Design the mount that guides, plugs and holds a drone's slide-in battery; 100 a year, outdoors. Origin: craft's middle on the mounting face, x to the craft's left, y aft, depths downward.

M3 screws enter from above at (±43.5, ±24) and (±43.5, 102). The pack is 78 wide, its top at depth 2, its front at y -37 when home. Side grooves 2.5 deep span depths 6 to 9.5 and run 152 from its front. From depth 16.7 down, a catch for the lever stands 3.5 out of its left side, 57 to 73 behind its front. The pack pulls down with 50 N.

At depth 10: a plug, 40 by 9 by 6, floating on grommets for 7 mm holes in a 3 mm panel at x ±15, its wired harness removable; and an ejector at x 27, a 4 by 35 shoulder screw with 8 stroke and a 50 N spring, 7.6 by 23.

A lever, 9 wide, depths 16.7 to 28.7, pivots on a 4 by 25 shoulder screw, M3, from below at (48, 62). It turns 9°, reaches 36 aft, and needs a 6.4 by 14 spring 18 ahead, whose inner end it seats 2 inboard of the pivot.

Rails, plug panel, spring tube and lever posts in one body would need a complicated mould, so 100 a year are sintered in PA12.

The side walls are 8.1 thick, which leaves 2 on each side of the 4 mm holes for M3 inserts. Pockets lighten them between screws. The rails' lips are 3 high in the 3.5 grooves and overlap the pack by 2.1. 25 N a side over about 110 of length hardly loads them. Their aft ends are pointed over 10, so the pack finds them.

The plug's pocket has 0.8 of play all round: the rails carry the pack and the contacts only align. The cable slot is open to the lower edge, so the harness comes out with its connectors on.

A tube ahead of the panel guides the ejector. Outside the wall on the lever's side, three posts seat its spring, stop its swing and guard its tail.

The model, in build123d:

```python
"""Battery bay. z points up, and the mounting face lies at z = BELLY_Z, 15.5 below the origin."""

import functools
from build123d import *

CORNERS = [(-1, -1), (1, -1), (-1, 1), (1, 1)]  # front right, front left, rear right, rear left
SIDES = (-1, 1)
PLATE_T, FRAME_HALF = 1.5, 12
KEEL_Z = -FRAME_HALF - PLATE_T
SPACER_X = 43.5
SPACER_Y = 24
PRINT_PLAY = 0.25
FLOOR_T = 2
BELLY_Z = KEEL_Z - FLOOR_T
PACK_W = 78
PACK_H = 60
GROOVE_Z = (52.5, 56)
GROOVE_DEPTH = 2.5
CONTACT_SIZE = (40, 9, 9)
CONTACT_Z = 52
PACK_FRONT, PACK_Z = -37, BELLY_Z - 2 - PACK_H  # in the craft
RAIL_PLAY, LIP_POINT, PLUG_FLOAT = 0.4, 10, 0.8  # a side; the plug floats on two grommets, so the rails alone carry the battery
RAIL_X, RAIL_Z, RAIL_END, BULKHEAD_Z, BAY_REAR_Y = 47.5, -31, 108, -38, 102
PLUG_T, PLUG_SCREW, PLUG_PANEL, PLUG_GROMMET, GROMMET_LIP, HARNESS_SLOT = 6, 15, 3, 7, 1.5, (16, 7)
BULKHEAD_T = PLUG_T + GROMMET_LIP + PLUG_PANEL
LATCH_AT = (48, 62)
LATCH_Z = -44.2
LATCH_T = 12
LATCH_R, LATCH_PLAY, LATCH_PIN, STOP_AT, STOP_W, GUARD_AT, GUARD_H = 4.5, 0.3, 25, 14, 8, 42, 6
SPRING_AT = 18
SPRING_D = 6.4
SPRING_L = 14
EJECTOR_X, EJECTOR_PIN, EJECTOR_STROKE, EJECTOR_SPARE = 27, 35, 8, 0.3  # its stroke is longer than the plug's blades
EJECTOR_SPRING_D = 7.6
EJECTOR_SPRING_L = 23
SHOULDER_D, SHOULDER_HEAD, WASHER_M4 = 4, (7, 3), (4.3, 9, 0.8)  # shoulder screws M3, washer ISO 7089
ADD, CUT = Mode.ADD, Mode.SUBTRACT


def four(x, y):
    return [(i * x, j * y) for i, j in CORNERS]


def both_sides(half):
    """A closed outline from its +x half."""
    return half + [(-x, y) for x, y in reversed(half)]


def posts(d, points, z0, z1, mode=ADD, on=Location()):
    """Upright pins or holes."""
    with Locations(*[on * Pos(x, y, (z0 + z1) / 2) for x, y in points]):
        Cylinder(d / 2, abs(z1 - z0), mode=mode)


def block(xs, ys, zs, mode=ADD, on=Location()):
    with Locations(on * Pos(sum(xs) / 2, sum(ys) / 2, sum(zs) / 2)):
        Box(*(abs(b - a) for a, b in (xs, ys, zs)), mode=mode)


def pad(width, length, r, z0, z1, mode=ADD, on=Location()):
    """A rectangle with round corners, from z0 to z1."""
    with BuildSketch(Plane(on * Pos(0, 0, z0))) as face:
        RectangleRounded(width, length, r)
    extrude(face.sketch, z1 - z0, mode=mode)


def prism(points, r, z0, z1, mode=ADD, on=Location()):
    """A polygon with round corners, from z0 to z1."""
    plane = Plane(on * Pos(0, 0, z0))
    with BuildSketch(plane) as face:
        Polygon(*points, align=None)
        if r:
            fillet(face.vertices(), r)
    extrude(face.sketch, z1 - z0, dir=plane.z_dir, mode=mode)


def along(at, axis, side=None):
    """A place whose z points along the axis."""
    return Location(Plane(at, x_dir=side, z_dir=axis))


def through(a, b):
    return -a / 2 + b, a / 2 + b


ALONG_X, ALONG_Y = along((0, 0, 0), (1, 0, 0), (0, 1, 0)), along((0, 0, 0), (0, 1, 0), (1, 0, 0))
FRONT = Location(Plane.XZ)  # its x and y are the piece's x and z, and its z points toward -y
SPACER_HOLES, BAY_HOLES = four(SPACER_X, SPACER_Y), [(side * SPACER_X, BAY_REAR_Y) for side in SIDES]
LATCH = Pos(*LATCH_AT, LATCH_Z)
SPRING_SEAT = LATCH * Pos(-2, -SPRING_AT, LATCH_T / 2) * ALONG_X
PLUG_Z = PACK_Z + CONTACT_Z
EJECTOR = Pos(EJECTOR_X, PACK_FRONT - SHOULDER_HEAD[1], PLUG_Z) * ALONG_Y  # under its head, with the battery home
EJECTOR_SEAT = EJECTOR * Pos(0, 0, -WASHER_M4[2] - EJECTOR_SPRING_L)


@functools.cache
def make_battery_bay():
    inside, front, tip = PACK_W / 2 + RAIL_PLAY, PACK_FRONT - BULKHEAD_T, RAIL_END - 1
    low, high = PACK_Z + GROOVE_Z[0] + 2 * PRINT_PLAY, PACK_Z + GROOVE_Z[1]  # the battery hangs on the lips' upper faces
    lip = [(PACK_FRONT, low), (tip - LIP_POINT, low), (tip, low + 1), (tip, high - 1), (tip - LIP_POINT, high), (PACK_FRONT, high)]
    with BuildPart() as bay:
        prism(both_sides([(RAIL_X - 8, front), (RAIL_X, front + 8), (RAIL_X, RAIL_END)]), 2, BULKHEAD_Z, BELLY_Z)
        block(through(2 * inside, 0), (PACK_FRONT, RAIL_END), (BULKHEAD_Z, BELLY_Z), CUT)
        prism([(PACK_FRONT + 16, BULKHEAD_Z), (PACK_FRONT + 30, RAIL_Z), (RAIL_END, RAIL_Z), (RAIL_END, BULKHEAD_Z)], 0, -RAIL_X, RAIL_X, CUT, ALONG_X)
        for side in SIDES:
            prism(lip, 0, side * (inside - GROOVE_DEPTH), side * inside, on=ALONG_X)
        for side, y, length in ((-1, 0, 36), (1, 0, 36), (-1, 63, 64), (1, 90, 14)):  # lightening pockets
            pad(length, 9, 3, side * (inside + 2), side * (RAIL_X + 1), CUT, Pos(0, y, (BELLY_Z + RAIL_Z) / 2) * ALONG_X)
        pad(13, 15, 3, 2 - PACK_FRONT, -front, CUT, Pos(-EJECTOR_X - 4, 0, (BELLY_Z + BULKHEAD_Z) / 2) * FRONT)
        block(through(CONTACT_SIZE[0] + 2 * PLUG_FLOAT, 0), (front + PLUG_PANEL, PACK_FRONT), through(CONTACT_SIZE[2] + 2 * PLUG_FLOAT, PLUG_Z), CUT)
        width, height = HARNESS_SLOT  # open to the lower edge, so that the harness goes in and comes out with both its plugs on
        pad(width, 2 * (PLUG_Z - BULKHEAD_Z) + height, 2, -PACK_FRONT, -front, CUT, Pos(0, 0, BULKHEAD_Z) * FRONT)
        posts(PLUG_GROMMET, [(-PLUG_SCREW, PLUG_Z), (PLUG_SCREW, PLUG_Z)], -PACK_FRONT, -front, CUT, FRONT)
        posts(EJECTOR_SPRING_D + 4, [(0, 0)], EJECTOR_STROKE - EJECTOR_PIN, -WASHER_M4[2], on=EJECTOR)
        posts(WASHER_M4[1] + 0.6, [(0, 0)], -WASHER_M4[2] - EJECTOR_SPARE, SHOULDER_HEAD[1], CUT, EJECTOR)
        posts(EJECTOR_SPRING_D + 2 * PRINT_PLAY, [(0, 0)], 0, EJECTOR_SPRING_L, CUT, EJECTOR_SEAT)
        posts(SHOULDER_D + LATCH_PLAY, [(0, 0)], -EJECTOR_PIN, 0, CUT, EJECTOR)
        posts(2 * LATCH_R, [(0, 0)], LATCH_T + LATCH_PLAY, BELLY_Z - LATCH_Z, on=LATCH)
        posts(4, SPACER_HOLES + BAY_HOLES + [LATCH_AT], BELLY_Z - 6.5, BELLY_Z, CUT)  # for M3 heat-set inserts
        posts(SHOULDER_D + LATCH_PLAY, [(0, 0)], LATCH_T, LATCH_PIN - LATCH_PLAY, CUT, LATCH)  # guides the pivot's shoulder
        face = LATCH_AT[0] + LATCH_R
        # The lever rocks between the first two posts, of which the first seats its spring; its tail lies sunk between the second and the third
        for y, width, thick in ((-SPRING_AT, SPRING_D + 4, SPRING_L - LATCH_R), (STOP_AT, STOP_W, GUARD_H), (GUARD_AT, GUARD_H, GUARD_H)):
            prism([(RAIL_X - 1, RAIL_Z), (face, RAIL_Z), (face, LATCH_Z), (face + thick, LATCH_Z), (face + thick, RAIL_Z + 3), (RAIL_X - 1, RAIL_Z + 10)], 0, *through(width, -LATCH_AT[1] - y), on=FRONT)
        posts(SPRING_D + 0.5, [(0, 0)], LATCH_R, SPRING_L, CUT, SPRING_SEAT)
    return bay.part


result = make_battery_bay()
```
